Job: to meter the water that refills the control chamber of an irrigation valve, and keep the opening clean. The rod is fixed while a hollow shaft slides over it. Distances are from the foot of the stem that holds it, positive toward the shaft.

- Stem: hole 2.38 mm across and 10 mm deep. The rod must stay in without glue.
- Shaft: its orifice, 2.5 mm across and about 5 mm long, starts 67 mm from the stem and moves up to 9 mm nearer.
- Gap in the orifice: 0.05 to 0.10 mm a side.
- The shaft's lower end is 97 mm away at most. Its bore there is 3.5 mm, and grit over 1 mm must be kept out of it.
- Canal water with fine sand; 20,000 a year.

The gap decides the diameter: 2.37 mm in the 2.5 mm orifice leaves 0.065 mm a side. To hold that along its length, the rod is straightened 304 stainless wire, centreless ground. Stainless also resists the water.

It is 111 mm long. With 10 mm in the stem it reaches 101 mm, always past the shaft's end. The way into the 3.5 mm bore is then a ring under 0.6 mm wide, too narrow for the coarse grit.

The upper end tapers to 2 mm over its first millimetre to find the hole. From there to 4.5 mm it is plain, which lines the rod up. Behind it, 3.5 mm of knurl stands 2.41 mm across its crests, 0.03 mm over the hole, and grips when pressed home. The free end has a 0.3 mm chamfer.

CAD program (FreeCAD, mm):

```python
"""Metering rod. z = 0 is its upper end, on the floor of the stem's hole, 10 mm in from the stem's foot; the shaft lies toward -z."""

import FreeCAD as App
import Part
from FreeCAD import Vector

ROD_D, ROD_L, ROD_CHAMFER = 2.37, 111, 0.3
ROD_PILOT = 4.5
ROD_TIP_D = 2
ROD_TAPER_L = 1
ROD_KNURL_D, ROD_KNURL_L = 2.41, 3.5  # the knurl that grips, drawn as the band of its crests

rod = Part.makeCylinder(ROD_D / 2, ROD_L - ROD_TAPER_L, Vector(0, 0, -ROD_L))
foot = [e for e in rod.Edges if e.BoundBox.ZMax < -ROD_L + 0.01]
rod = rod.makeChamfer(ROD_CHAMFER, foot)
tip = Part.makeCone(ROD_D / 2, ROD_TIP_D / 2, ROD_TAPER_L, Vector(0, 0, -ROD_TAPER_L))
knurl = Part.makeCylinder(ROD_KNURL_D / 2, ROD_KNURL_L, Vector(0, 0, -ROD_PILOT - ROD_KNURL_L))
rod = rod.multiFuse([tip, knurl]).removeSplitter()

result = rod
Part.show(result)
```
